- Lower front panel of a robot's chest. It comes off by itself to reach the control box behind it.
- Datum: body axis, heights from the floor.
- It continues the surface of its neighbours, whose front lies 124 mm forward at height 1148, 135 at 1185 and 151 at 1246.
- Upper neighbour begins at 1246.4. Side neighbours begin at x ±50 at the bottom and ±62 at the top. The chest's hem is at 1148.
- Frame plate: front face 58 mm forward, M3 threads at x ±40, height 1168.
- The control box and its feet reach from 1174 upward and 88 mm forward.
- Touched by hands, no other load. 100 a year.

To come off alone, the panel needs its own screws, reached from the front, and edges that don't hook behind its neighbours. Two screws are enough for a piece about 98 mm high and 100 to 124 mm wide.

The frame lies some 70 mm behind the skin at the screws. Two bosses bridge that distance: 10 mm across at the plate and slightly thicker toward the skin, each with a 6.4 mm well for the screw and its key. At height 1168 they pass just under the control box's feet.

The skin is 3 mm thick and leans forward by 27 mm from hem to top, as the neighbours do. Its top edge stops at 1245.6, which leaves a 0.8 mm seam. Printed PA12 makes the curved skin and long bosses in one piece without a tool; it is sanded and painted to match.

The part in CadQuery (millimetres):

```python
"""Chest apron."""

import math
import cadquery as cq

WALL = 3  # of covers
MOULD_DRAFT = 0.6  # of moulded covers
LEAN = math.tan(math.radians(MOULD_DRAFT))
SEAM = 0.4  # between two covers
FRONT = (0, -1, 0)
FAR = 600  # reaches past any piece
M3_CLEAR = 3.4


def even(rows, step):
    """Rows at even steps, on curves that pass through the given ones and never overshoot them."""
    runs = [math.hypot(b[0] - a[0], max(abs(v - u) for u, v in zip(a[1:], b[1:]))) for a, b in zip(rows, rows[1:])]
    rates = [[(v - u) / h for u, v in zip(a, b)] for a, b, h in zip(rows, rows[1:], runs)]
    slopes = [rates[0], *([2 * p * q / (p + q) if p * q > 0 else 0 for p, q in zip(a, b)] for a, b in zip(rates, rates[1:])), rates[-1]]
    out, count = [], max(round(sum(runs) / step), 5)
    for i in range(count + 1):
        s, k = i * sum(runs) / count, 0
        while k < len(runs) - 1 and s > runs[k]:
            s, k = s - runs[k], k + 1
        t, h = s / runs[k], runs[k]
        out.append([(1 + 2 * t) * (1 - t) ** 2 * a + t * (1 - t) ** 2 * h * p + t * t * (3 - 2 * t) * b + t * t * (t - 1) * h * q
                    for a, b, p, q in zip(rows[k], rows[k + 1], slopes[k], slopes[k + 1])])
    return out


def thinned(rows, wall, signs):
    """The rows of the room inside a wall; signs says which way each size moves."""
    out = []
    for k, row in enumerate(rows):
        a, b = rows[max(k - 1, 0)], rows[min(k + 1, len(rows) - 1)]
        out.append([row[0], *(v + sign * wall * min(math.hypot(1, (q - p) / (b[0] - a[0])), 3.5) for v, p, q, sign in zip(row[1:], a[1:], b[1:], signs))])
    return out


def girth(z, flat, half, front, back):
    """The outline of the trunk at one height: a flat breast, and flanks that sweep round to the back."""
    side = [(flat, -front), (flat + 0.52 * (half - flat), -0.82 * front), (flat + 0.87 * (half - flat), -0.5 * front), (half, 0), (0.91 * half, 0.52 * back), (0.65 * half, 0.9 * back), (0.3 * half, back)]
    left, right = [cq.Vector(x, y, z) for x, y in side], [cq.Vector(-x, y, z) for x, y in side[::-1]]
    return cq.Wire.assembleEdges([
        cq.Edge.makeSpline(left, parameters=list(range(7))),
        cq.Edge.makeLine(left[-1], right[0]),
        cq.Edge.makeSpline(right, parameters=list(range(7))),
        cq.Edge.makeLine(right[-1], left[0]),
    ])


def trunk(rows, wall=0, step=22):
    """A smooth solid along z through rows (z, flat, half, front, back); with wall, the room inside it, open at both ends."""
    rows = even(rows, step)
    if wall:
        rows = thinned(rows, wall, (-0.3, -1, -1, -1))
        rows[0][0], rows[-1][0] = rows[0][0] - 0.5, rows[-1][0] + 0.5
    return cq.Solid.makeLoft([girth(*row) for row in rows])


BOSS, BOSS_FLOOR = 10, 2.5  # of covers, for M3 screws


def boss(d, at, way, length):
    """With draft; d is at its tip."""
    return cq.Solid.makeCone(d / 2, d / 2 + length * LEAN, length, cq.Vector(*at), cq.Vector(*way))


FRAME_Y, CHEST_T = 48, 10  # the frame's two plates
FRAME_OUT = FRAME_Y + CHEST_T
CHEST_ROWS = [(1120, 45, 102, 117, 90), (1148, 47, 106, 124, 91), (1185, 51, 114, 135, 92), (1246, 58, 127, 151, 93), (1295, 60, 134, 160, 95), (1340, 60, 137, 156, 97),
              (1375, 59, 137, 144, 96), (1400, 58, 135, 127, 93), (1420, 54, 128, 104, 85), (1438, 42, 110, 74, 73), (1452, 26, 77, 58, 58), (1466, 14, 47, 44, 44), (1488, 9, 33, 32, 32), (1530, 8, 30, 29, 29)]
HEM_Z = 1148
PANEL_SEAM = 1246
APRON_SCREWS = [(x, 1168) for x in (-40, 40)]


def flank_x(z):
    """Half the apron's width at one height, a seam short of the flank covers."""
    return 44 - SEAM + (67 - 44) * (z - 1100) / (1284 + SEAM - 1100)


# the skin less its room, with a boss at each screw
bosses = [boss(BOSS, (x, -FRAME_OUT, z), FRONT, 150) for x, z in APRON_SCREWS]
room = trunk(CHEST_ROWS, WALL, 17).cut(*bosses)
shell = cq.Workplane(obj=trunk(CHEST_ROWS, step=17)).cut(room)

# deep seats for the screw heads, and clearance holes
for x, z in APRON_SCREWS:
    shell = shell.cut(cq.Workplane(obj=boss(6.4, (x, -FRAME_OUT - BOSS_FLOOR, z), FRONT, 150)))
holes = (
    cq.Workplane("XZ", origin=(0, -FRAME_OUT + 1, 0))
    .pushPoints(APRON_SCREWS)
    .circle(M3_CLEAR / 2)
    .extrude(BOSS_FLOOR + 2)
)
shell = shell.cut(holes)

# the front, between the hem, the panel seam and the flanks
top_z = PANEL_SEAM - SEAM
region = (
    cq.Workplane("XZ")
    .polyline([(-flank_x(HEM_Z), HEM_Z), (flank_x(HEM_Z), HEM_Z), (flank_x(top_z), top_z), (-flank_x(top_z), top_z)])
    .close()
    .extrude(FAR)
)

result = shell.intersect(region)
```
